An oven's fresh air, up to about 9 m³/h, enters by a 25 mm port in a flat stainless floor, and this part opens and shuts it by a quarter turn of a knob, clockwise to shut. It turns on a 6 mm stem, which has a flat 2.4 mm from its axis, facing straight away from the port when open, and stands 32 mm from the port's centre; the floor is flat to a diameter of 138 mm, and a 9 mm spring round the stem presses the part on it with 10 N. Fully open it must leave the whole port free, then narrow it gradually, and when shut cover it all round, running dry for years without seizing; we build 600 a year.

A flat disc with one shaped opening can meter and seal without any further part. It is laser-cut from 1.5 mm brass, which slides dry on the stainless floor, where stainless on stainless could gall.

The opening is a teardrop. Its large end has the port's own radius, 12.5 mm, and lies exactly over it when open. From there it tapers round the stem to a 1.5 mm radius, 58 degrees on, so turning the knob narrows the port little by little instead of cutting it off at once.

After 90 degrees the small end is 32 degrees past the port's centre, or 2 x 32 x sin 16° = 17.6 mm away. Less 12.5 and 1.5 mm, that leaves 3.6 mm of lap. The 100 mm diameter gives 5.5 mm beyond the port's outer edge.

The centre hole is a D with 0.05 mm of play round the stem and at its flat, so the disc follows the knob yet can settle flat on the floor.

The part in OpenSCAD (millimetres):

```openscad
/* Damper, drawn open: the port's centre is at x = -32, the knob above. Lies on the floor round the port. Turned clockwise, its tapered opening narrows the port evenly, and at last laps it all round. */

$fn = 360;

PLATE = 1.5;
PIN_PLAY = 0.05;
PORT_AT = 32;
PORT_D = 25;
DAMPER_D = 100;
NOTCH_ARC = 58;
NOTCH_TIP = 1.5;
STEM_D = 6;
STEM_FLAT = 2.4;

function polar(r, angle) = r * [cos(angle), sin(angle)];

// Two circles of those radii and the tangents between them.
module teardrop(tip_at, tip, head_at, head) {
    hull() {
        translate(head_at) circle(head);
        translate(tip_at) circle(tip);
    }
}

// Keys a sheet to the flat on the knob's stem.
module stem_hole() {
    difference() {
        circle(STEM_D / 2 + PIN_PLAY);
        translate([STEM_FLAT + PIN_PLAY, -STEM_D / 2]) square(STEM_D);
    }
}

module damper() {
    linear_extrude(PLATE)
        difference() {
            circle(DAMPER_D / 2);
            stem_hole();
            teardrop(polar(-PORT_AT, NOTCH_ARC), NOTCH_TIP, [-PORT_AT, 0], PORT_D / 2);
        }
}

damper();
```
